Fans draw air up a flat duct and through an evaporator that is narrower than the duct, and this plate has to stop the air from slipping past the coil's ends. Measured from the coil's centre in plan, the duct's inner faces lie 223.5 mm to either side, 20 mm in front and 19.5 mm behind; the fin pack is 300.5 mm long and 32 mm deep, and its aluminium end plates carry level flanges, 18 mm wide, just outside the pack and 20 mm above the fins. A 4.5 mm cable comes down through a 20 mm snap bushing 205 mm to the left, the place is cold and often wet, and 2,000 plates are needed a year.

Left open, the two gaps beside the coil would measure 73 × 39.5 mm each, 5,800 mm² together, against 9,600 mm² for the coil itself. Much of the air would take that easier way and stay warm.

A flat plate on the coil's flanges closes them. It is 5052 aluminium, which bears the wet and forms no galvanic pair with the end plates. At 1 mm it is stiff enough for the fans' slight pressure, and laser cutting finishes it without a fold.

The plate measures 445 × 37 mm, leaving gaps of 1 to 1.5 mm to the duct, so that it goes in without scraping. Its window is as long as the fin pack, 300.5 mm, and 29 mm deep.

The plate alone doesn't send all the air through the fins. It lies 20 mm above them, and slots of 4 mm in front of the pack and 3.5 mm behind it would stay open, 2,250 mm² together, or 23% of the coil's area. The coil's designer has therefore been asked for a strip of self-adhesive closed-cell foam, 300 mm long, 10 mm wide and 5 mm thick, along the top edge of the pack's front and another along the top edge of its back. Squeezed to 4 and 3.5 mm, they fill the slots, and the plate clears them by 20 mm. Lower down, they would let more air come round the end plates above them. Some still does, through gaps 20 mm high, 3 mm wide in front and 1 mm behind, 160 mm² in all. With the plate's own gaps to the duct beside the coil, 440 mm², and the bushing's opening round the cable, 230 mm², that leaves 830 mm² open, or 9% of the coil's area.

Two M4 screws hold it, 161 mm either side of the centre, where the flanges are. A 20 mm hole takes the cable's bushing, which covers the cut edge.

CAD program (OpenSCAD, mm):

```openscad
// Baffle. Closes the duct beside the evaporator, so that the air goes through the fins.

$fn = 96;

SHEET = 1;
CLEAR = 5;
GROMMET_HOLE = 20;
STAND = 1;
REAR = 500;
CEILING_PORT = [-205, 480];
DUCT_HALF = 224;
COIL_PLATE_H = 190;
COIL_HOLE_X = 11;
EVAPORATOR = [41, 7.5, 32, 0.5];
COIL_Y = REAR - 19.5;
EVAPORATOR_Z = 540;

function pack(fins) = (fins[0] - 1) * fins[1] + fins[3];

BAFFLE_Z = EVAPORATOR_Z + COIL_PLATE_H / 2;
COIL_BACK = REAR - STAND - COIL_Y;
SCREW_X = pack(EVAPORATOR) / 2 + COIL_HOLE_X;

module opening() {
    translate([0, COIL_Y])
        offset(r = 2)
            offset(delta = -2)
                square([pack(EVAPORATOR), EVAPORATOR[2] - 3], center = true);
}

module baffle() {
    translate([0, 0, BAFFLE_Z])
        linear_extrude(height = SHEET)
            difference() {
                translate([0, COIL_Y])
                    square([2 * DUCT_HALF - 3, 2 * COIL_BACK], center = true);
                opening();
                translate(CEILING_PORT)
                    circle(d = GROMMET_HOLE);
                for (x = [-SCREW_X, SCREW_X])
                    translate([x, COIL_Y])
                        circle(d = CLEAR);
            }
}

baffle();
```
